- This part closes a brush motor's housing, holds the fixed ring of its planetary gear, and carries the spindle's end bearing.
- Datum: the housing's end face, z = 0, on the spindle axis.
- Housing: bore 60.05 mm, four M3 threads on a 35 mm radius, the first at 15°.
- Gear ring: 60 mm outside, from z = -1 to 4. It must not turn.
- The planet carrier sweeps 21.5 mm radius up to z = 7.5.
- Bearing: 4 × 9 × 4 mm, from z = 8 to 12.
- Room: 80 mm diameter; a cable crosses the axis at z = 13.8.
- Load: 4.6 N m peak on the gear ring.
- Dry, inside a sealed foot. 60 needed yearly.

Gear ring and bearing must share one axis, so I turn the cap from 6061-T6 bar and cut the flange face, ring seat and bearing seat in one chucking. It needs no coating in the dry.

The ring seat is 60.02 mm wide and 4 mm deep. The ring's last millimetre stands out of it and enters the housing's bore, which centres the cap without a spigot of its own. Bonded, the ring's joint sees 4.6 N m / 30 mm = 153 N on about 750 mm², only 0.2 MPa.

Height is the tight part. The roof's inside is at 8 mm, 0.5 mm over the planet carrier, and the roof is 1.5 mm thick. Only the middle rises further, as a 14 mm boss round the bearing, and ends at 13.5 mm, just under the cable. A 2 mm flange, 77 mm across, takes the four M3 screws.

The model, in CadQuery:

```python
"""Brush cap, drawn 62 mm higher than in the brief: the housing's end face is at z = 62."""

import cadquery as cq

CLEAR = {3: 3.4, 4: 4.5, 5: 5.5, 6: 6.6, 10: 10.2}
LEAD_IN = 0.3
BONDED = 0.02  # play of an outer ring that is set in retaining compound
BRUSH_MOTOR = (60, 10, 43, 33, 4.5, 1.8)
TAIL_Z = 70
BRUSH_CAP_Z, BRUSH_CAP_TOP, BRUSH_CAP_D, BRUSH_CAP_SCREW_R, BRUSH_CAP_WALL = 62, 64, 77, 35, 1.5
PLANET_TOP = 66

top = TAIL_Z + 4 + BRUSH_CAP_WALL
shoulder = TAIL_Z + BRUSH_CAP_WALL

# radii of the turned steps
flange_r = BRUSH_CAP_D / 2
body_r = BRUSH_MOTOR[0] / 2 + BRUSH_CAP_WALL
boss_r = 14 / 2
spigot_r = (BRUSH_MOTOR[0] + BONDED) / 2
cavity_r = 58 / 2
bearing_r = (9 + BONDED) / 2
shaft_r = 7.5 / 2

# half section, with a lead-in on every outer corner
profile = [
    (flange_r - LEAD_IN, BRUSH_CAP_Z),
    (flange_r, BRUSH_CAP_Z + LEAD_IN),
    (flange_r, BRUSH_CAP_TOP - LEAD_IN),
    (flange_r - LEAD_IN, BRUSH_CAP_TOP),
    (body_r, BRUSH_CAP_TOP),
    (body_r, shoulder - LEAD_IN),
    (body_r - LEAD_IN, shoulder),
    (boss_r, shoulder),
    (boss_r, top - LEAD_IN),
    (boss_r - LEAD_IN, top),
    (shaft_r + LEAD_IN, top),
    (shaft_r, top - LEAD_IN),
    (shaft_r, TAIL_Z + 4 + LEAD_IN),
    (shaft_r + LEAD_IN, TAIL_Z + 4),
    (bearing_r, TAIL_Z + 4),
    (bearing_r, TAIL_Z + LEAD_IN),
    (bearing_r + LEAD_IN, TAIL_Z),
    (cavity_r, TAIL_Z),
    (cavity_r, PLANET_TOP + LEAD_IN),
    (cavity_r + LEAD_IN, PLANET_TOP),
    (spigot_r, PLANET_TOP),
    (spigot_r, BRUSH_CAP_Z + LEAD_IN),
    (spigot_r + LEAD_IN, BRUSH_CAP_Z),
]

cap = cq.Workplane("XZ").polyline(profile).close().revolve(360, (0, 0, 0), (0, 1, 0))

screw_holes = (
    cq.Workplane("XY", origin=(0, 0, BRUSH_CAP_Z))
    .polarArray(BRUSH_CAP_SCREW_R, 15, 360, 4)
    .circle(CLEAR[3] / 2)
    .extrude(BRUSH_CAP_TOP - BRUSH_CAP_Z)
)

result = cap.cut(screw_holes)
```
